Datum: mounting face, middle of the width, far end.
- Job: carries a slide's two guide rails and end plates on a machine bed. Other lengths will follow.
- Rails: 12 wide, 440 long, seats 32 up, centres 36 each side; 18 M3 each, 25 apart; four 42 mm blocks run on each.
- End plates: 100 wide, 442 apart. Pins Ø4 at ±31, 27.5 up. M5 at ±43, 23.5 up; also ±45, 5 up (far end) and ±37, 6.5 up (drive end).
- Between the rails a bracket 45 wide travels, its underside 8 up and its lower corners bevelled 5 x 5.
- Bellows hang to 34 up along both edges.
- Bed: M5 square nuts in rows 52 apart. Switches: M4 square nuts on both sides, 13 up.
- Two Ø1.2 leads run end to end at -34, 17 up.
- A Ø4 grease nozzle enters from the + side at 385 along, 13 up.
- Load: 8,000 N down or sideways; dust.
- 200 a year.

Slots, lead passage and channel all run the full length, so an extrusion in 6063-T6 gives them at once, and another length is another saw cut. 0.5 mm of stock is left on the underside and 1.5 mm on the rail seats, and milled off for accuracy.

The channel is 50 wide with a 6 mm floor, leaving 2 mm under the bracket. Its bevelled corners keep metal over the bed's T-slots and clear the bracket's bevels by 1.8 mm. The outer walls stop at 30 mm, below the bellows.

One rail lies in a groove 12.06 wide and is the reference. The other groove is 12.6 wide, so that rail can be aligned. If the reference rail's outer shoulder, 1.5 high, takes all the side load under four 42 mm blocks, it sees 8,000 / (4 x 42 x 1.5) = 32 MPa.

A void under each rail lets the M3 holes be tapped through 9.5 mm of wall, and one void carries the leads. Round openings 12 mm wide let square nuts into the bed slots. A milled strip along one foot lines the slide up.

CAD program (FreeCAD, mm):

```python
"""Base."""

import math

import FreeCAD as App
import Part
from FreeCAD import Vector

WIDTH = 100
AXIS_Z = 31  # height of the ball screw
PITCH = {3: 0.5, 4: 0.7, 5: 0.8}  # coarse threads
PILOT_PAST = 3  # a blind hole is drilled so much deeper than its thread
BASE_L = 442
WALL_Z = 30
PROFILE_R = 0.4
SEAT_STOCK = 0.5  # left for milling on the underside and the inner shoulders
TOP_GROOVE_Y, TOP_GROOVE_W, TOP_GROOVE_DEEP = 47, 2, 1.5
EDGE_H, EDGE_DEEP = 5, 0.3  # a milled strip along the foot of the reference side, by which the slide is lined up
SIDE_SLOT_Z = 13
SIDE_SLOT = (5, 7.4, 2, 4.8)  # mouth, width, lip, depth; takes DIN 562 M4 square nuts
FOOT_SLOT_Y = 26
FOOT_SLOT = (5.5, 8.5, 2, 5)  # mouth, width, lip, depth; takes DIN 562 M5 square nuts
TIP_GROOVE = 2.5  # in each foot slot's roof, for the tips of the mounting screws
NUT_ENTRY_D, NUT_ENTRY_X = 12, 15  # where square nuts drop into the foot slots
CHANNEL_W, CHANNEL_FLOOR, CHANNEL_BEVEL = 50, 6, 7
VOID_Y, VOID_Z, VOID_W, VOID_H, VOID_R = 34, 17, 9, 11, 2.5
SEAT_Y, SHOULDER_H, OUTER_SHOULDER_H = 45, 2.5, 1.5  # each rail lies in a groove between two shoulders
GROOVE_PLAY, ADJUST_GAP = 0.06, 0.3  # of the reference rail in its groove; on each side of the other rail
WALL_SCREW = (43, 23.5)  # y, z in both ends
FOOT_SCREW = (45, 5)  # y, z in the far end
FLOOR_SCREW = (37, 6.5)  # y, z in the drive end
END_THREAD = 15
DOWEL = (31, 27.5)  # y, z
DOWEL_D = 4
DOWEL_IN = 9
DOWEL_PRESS = 0.02
RAIL_Y, RAIL_Z = 36, 32
RAIL_W = 12
RAIL_PITCH = 25
RAIL_HOLES = 18
CARRIAGE_X, CARRIAGE_L = 272, 180
CARRIAGE_NEAR = CARRIAGE_X + CARRIAGE_L / 2
BRACKET_L = 36
NIPPLE_AT = (16, SIDE_SLOT_Z - AXIS_Z, 22)  # its seat in the nut bracket: across, up, along
GREASE_PORT_D = 4.8  # in the side slot's floor; with the carriage at the drive end's buffers a 4 mm needle nozzle meets the nipple
NUT_X = CARRIAGE_NEAR - BRACKET_L  # where the flange seats
STOP_L = 13
BUFFER_H = 30
NEAR_END = BASE_L - STOP_L - BUFFER_H - CARRIAGE_NEAR
GREASE_PORT_X = NUT_X + NIPPLE_AT[2] + NEAR_END


def pair(y, z, datum=0):
    """A place and its mirror image in the middle plane, with z counted from datum."""
    return [(-y, z - datum), (y, z - datum)]


RAIL_XS = [(k - (RAIL_HOLES - 1) / 2) * RAIL_PITCH for k in range(RAIL_HOLES)]
RAIL_SCREWS = [(BASE_L / 2 + x, y) for y in (-RAIL_Y, RAIL_Y) for x in RAIL_XS]
WALL_SCREWS, FOOT_SCREWS, FLOOR_SCREWS, DOWELS = (pair(*p, AXIS_Z) for p in (WALL_SCREW, FOOT_SCREW, FLOOR_SCREW, DOWEL))
NUT_ENTRIES = [(NUT_ENTRY_X, y) for y in (-FOOT_SLOT_Y, FOOT_SLOT_Y)]
RAIL_GROOVES = [(-RAIL_Y - GROOVE_PLAY / 2, RAIL_W + GROOVE_PLAY), (RAIL_Y, RAIL_W + 2 * ADJUST_GAP)]  # middle, width; the second rail is aligned by the carriage


# a place is a point and the direction that the surface there faces

def at_height(z, places):
    return [(Vector(*p, z), Vector(0, 0, 1)) for p in places]


def from_below(z, places):
    return [(Vector(*p, z), Vector(0, 0, -1)) for p in places]


def along(x, y=0, z=0):
    """A place on or beside the screw's axis, facing the drive end."""
    return Vector(x, y, AXIS_Z + z), Vector(1, 0, 0)


def back(x, y=0, z=0):
    """A place on or beside the screw's axis, facing the far end."""
    return Vector(x, y, AXIS_Z + z), Vector(-1, 0, 0)


def drill(place, d, deep):
    point, facing = place
    return Part.makeCylinder(d / 2, deep, point, facing * -1)


def tap(place, size, deep):
    """A blind tapped hole on its deeper pilot."""
    return [drill(place, size, deep), drill(place, size - PITCH[size], deep + PILOT_PAST)]


def t_slot(middle, slot, stock=0, tip=0):
    """The outline of a T-slot as (along the face, into it)."""
    mouth, wide, lip, deep = slot
    half = [(mouth / 2, -stock), (mouth / 2, lip), (wide / 2, lip), (wide / 2, deep)]
    if tip:
        half += [(mouth / 2, deep), (mouth / 2, deep + tip)]
    return [(middle - a, b) for a, b in half] + [(middle + a, b) for a, b in half[::-1]]


def base_outline():
    """The base as extruded, with stock on the underside and in the rails' grooves."""
    side, shoulder_y, pad_z = WIDTH / 2, RAIL_Y - RAIL_W / 2 + SEAT_STOCK, RAIL_Z + OUTER_SHOULDER_H
    inner, outer = TOP_GROOVE_Y - TOP_GROOVE_W / 2, TOP_GROOVE_Y + TOP_GROOVE_W / 2
    half = [*t_slot(FOOT_SLOT_Y, FOOT_SLOT, SEAT_STOCK, TIP_GROOVE), (side, -SEAT_STOCK), *[(side - b, a) for a, b in t_slot(SIDE_SLOT_Z, SIDE_SLOT)], (side, WALL_Z),
            (outer, WALL_Z), (outer, WALL_Z - TOP_GROOVE_DEEP), (inner, WALL_Z - TOP_GROOVE_DEEP), (inner, WALL_Z),
            (SEAT_Y, WALL_Z), (SEAT_Y, pad_z), (shoulder_y, pad_z), (shoulder_y, RAIL_Z + SHOULDER_H),
            (CHANNEL_W / 2, RAIL_Z + SHOULDER_H), (CHANNEL_W / 2, CHANNEL_FLOOR + CHANNEL_BEVEL), (CHANNEL_W / 2 - CHANNEL_BEVEL, CHANNEL_FLOOR)]
    return half + [(-y, z) for y, z in half[::-1]]


def rounded_face(outline, r):
    """A face in the YZ plane with every corner of its outline rounded."""
    corners = [Vector(0, y, z) for y, z in outline]
    arcs = []
    for i, corner in enumerate(corners):
        a = (corners[i - 1] - corner).normalize()
        b = (corners[(i + 1) % len(corners)] - corner).normalize()
        half_angle = a.getAngle(b) / 2
        setback = r / math.tan(half_angle)
        middle = corner + (a + b).normalize() * (r / math.sin(half_angle) - r)
        arcs.append((corner + a * setback, middle, corner + b * setback))
    edges = []
    for i, arc in enumerate(arcs):
        edges.append(Part.LineSegment(arcs[i - 1][2], arc[0]).toShape())
        edges.append(Part.Arc(*arc).toShape())
    return Part.Face(Part.Wire(edges))


def base_section():
    section = rounded_face(base_outline(), PROFILE_R)
    a, b = VOID_W / 2, VOID_H / 2
    for y, z in pair(VOID_Y, VOID_Z):
        section = section.cut(rounded_face([(y - a, z - b), (y + a, z - b), (y + a, z + b), (y - a, z + b)], VOID_R))
    return section


base = base_section().extrude(Vector(BASE_L, 0, 0))
base = base.cut(Part.makeBox(BASE_L, WIDTH, SEAT_STOCK, Vector(0, -WIDTH / 2, -SEAT_STOCK)))  # the underside is faced
base = base.cut(Part.makeBox(BASE_L, 2 * EDGE_DEEP, EDGE_H, Vector(0, -WIDTH / 2 - EDGE_DEEP, 0)))  # the reference edge
for y, wide in RAIL_GROOVES:
    base = base.cut(Part.makeBox(BASE_L, wide, SHOULDER_H, Vector(0, y - wide / 2, RAIL_Z)))
base = base.cut([drill(p, 3, RAIL_Z - VOID_Z) for p in at_height(RAIL_Z, RAIL_SCREWS)])  # tapped through into the void
for place in [back(0, *p) for p in WALL_SCREWS + FOOT_SCREWS] + [along(BASE_L, *p) for p in WALL_SCREWS + FLOOR_SCREWS]:
    for hole in tap(place, 5, END_THREAD):
        base = base.cut(hole)
base = base.cut([drill(place, DOWEL_D - DOWEL_PRESS, DOWEL_IN + 1)
                 for place in [back(0, *p) for p in DOWELS] + [along(BASE_L, *p) for p in DOWELS]])
base = base.cut([drill(p, NUT_ENTRY_D, FOOT_SLOT[3]) for p in from_below(0, NUT_ENTRIES)])
base = base.cut(drill((Vector(GREASE_PORT_X, WIDTH / 2, SIDE_SLOT_Z), Vector(0, 1, 0)), GREASE_PORT_D, WIDTH / 2))

result = base.removeSplitter()
Part.show(result)
```
